A hand pipette hangs on the index finger by a hook whose top is hollow; this part closes the hollow, so that the hook feels smooth and can be wiped with 70% ethanol. Taking the pipette's axis as x = 0 and the feet of two pegs as z = 0, the pegs stand at x = -17 and -24, 3 mm across and 2.9 mm tall, with open space round them, and the recess for the part is 1.1 mm deep, 19.2 mm wide at the axis, 11 mm wide at its end at x = -33.8, and stops 11.3 mm short of the axis, along an arc centred on it. Its corners are rounded, by 1.4 mm near the axis and 2.5 mm at the far end, and a bay of 0.8 mm radius in its edge, centred on x = -10.8, y = 8.2, leaves room for a gate. The recess's floor lies at z = 3.4 at the first peg, rises outwards at 7° to x = -19 and then bends down at 16 mm radius; the part carries only a finger's touch, and 100,000 are needed a year.

The cover has to stay on by itself and survive ethanol. Two sockets pressed over the pegs do that without screws or glue. Their bore is 2.91 mm on a 3 mm peg, a lasting stretch of 3%, so I choose polypropylene, which bears such stretch under ethanol. The socket walls are about 0.9 mm thick.

The underside follows the recess's floor and rests on it. The sockets end 0.2 mm above the pegs' feet, so they never hold the cover off its seat. The outline is 0.1 mm smaller than the recess all round.

The outer face is a free curve. It starts flush near the axis and stands up to 0.7 mm proud over the bend, which makes the skin 1.1 to 1.8 mm thick. With a square edge, a finger or a cloth would meet a sharp step of up to 0.7 mm over the bend, and the hook wouldn't feel smooth, so the edge of this face has a 0.5 mm round, which leaves about 0.2 mm upright at most along the sides. At the far end the face already slopes steeply, so the round takes only 0.16 mm off the edge and about 0.5 mm stays upright; the hook's back falls away at 48° there, so a finger meets this as a slope of about 40° to the back, 0.3 mm high. The round runs on along the whole edge; near the axis, where the face is flush, it opens the 0.1 mm gap into a shallow groove 0.6 mm wide, which the ethanol reaches, and leaves at least 0.6 mm of upright edge for the gate. The part is injection moulded, parted along its curved underside, with both sockets on the core and the gate on the edge, at the recess's bay.

The part in CadQuery (millimetres):

```python
"""Hook cover, drawn in its place on the pipette: z = 0 is the foot of the handle, and the pegs' feet, the brief's z = 0, lie at z = 126.6."""

from math import cos, radians, sin, tan
import cadquery as cq

PLAY = 0.2
TOP = 129
TOP_SLOPE = 7
BORE_D = 20
HOOK_BEND = -19
HOOK_R = 17.1
COVER_PLAN, COVER_SUNK = (9.6, -33.8, 5.5), 1.1  # half width at the axis, far end, half width there
COVER_CREST = [(-7.2, 129.9), (-14, 130.9), (-22, 131.9), (-29, 130.3), (-34.1, 125.9)]
PEGS = (-17, -24)
PEG_D = 3
PEG_FOOT = 126.6
PEG_LENGTH = 2.9


def both_sides(half):
    """A closed outline from its corners at +Y."""
    return [(x, -y) for x, y in half] + list(half)[::-1]


def above_crest(sunk=0):
    """All that lies over the handle's sloping top and the back of the hook."""
    slope = radians(TOP_SLOPE)
    normal = cq.Vector(sin(slope), cos(slope))
    start, bend = (cq.Vector(x, TOP - x * tan(slope)) - normal * sunk for x in (30, HOOK_BEND))
    end = bend - normal * (HOOK_R - sunk) - cq.Vector(HOOK_R - sunk, 0)
    return (
        cq.Workplane("XZ", origin=(0, 30, 0))
        .moveTo(start.x, start.y)
        .lineTo(bend.x, bend.y)
        .tangentArcPoint((end.x, end.y), relative=False)
        .lineTo(-45, end.y)
        .lineTo(-45, 140)
        .lineTo(30, 140)
        .close()
        .extrude(60)
    )


def cover_plan(inset):
    wide, far, narrow = COVER_PLAN
    base = cq.Workplane("XY", origin=(0, 0, 120))
    return (
        base.polyline(both_sides([(far + inset, narrow - inset), (0, wide - inset)]))
        .close()
        .extrude(14)
        .cut(base.circle(BORE_D / 2 + 1.3 + inset).extrude(14))
        .edges("|Z").edges(">X").fillet(1.4 - inset)
        .edges("|Z").edges("<X").fillet(2.5 - inset)
    )


cover = (
    cq.Workplane("XZ", origin=(0, 10, 0))
    .moveTo(*COVER_CREST[0])
    .spline(COVER_CREST[1:], includeCurrent=True)
    .lineTo(COVER_CREST[-1][0], 120)
    .lineTo(COVER_CREST[0][0], 120)
    .close()
    .extrude(20)
    .intersect(cover_plan(PLAY / 2))
    .faces("%EXTRUSION").edges().fillet(0.5)  # the outer face stands proud over the bend: no sharp step for the finger
    .intersect(above_crest(COVER_SUNK))
)

# sockets stretch over the handle's pegs: polypropylene bears that under ethanol
pegs = cq.Workplane("XY", origin=(0, 0, PEG_FOOT + 0.2)).pushPoints([(x, 0) for x in PEGS])
socket = cq.Solid.makeCone(PEG_D / 2 + 0.85, PEG_D / 2 + 0.95, 3.7)
cover = cover.union(pegs.eachpoint(lambda loc: socket.moved(loc)))
cover = cover.cut(pegs.circle((PEG_D - 0.09) / 2).extrude(PEG_LENGTH))

result = cover
```
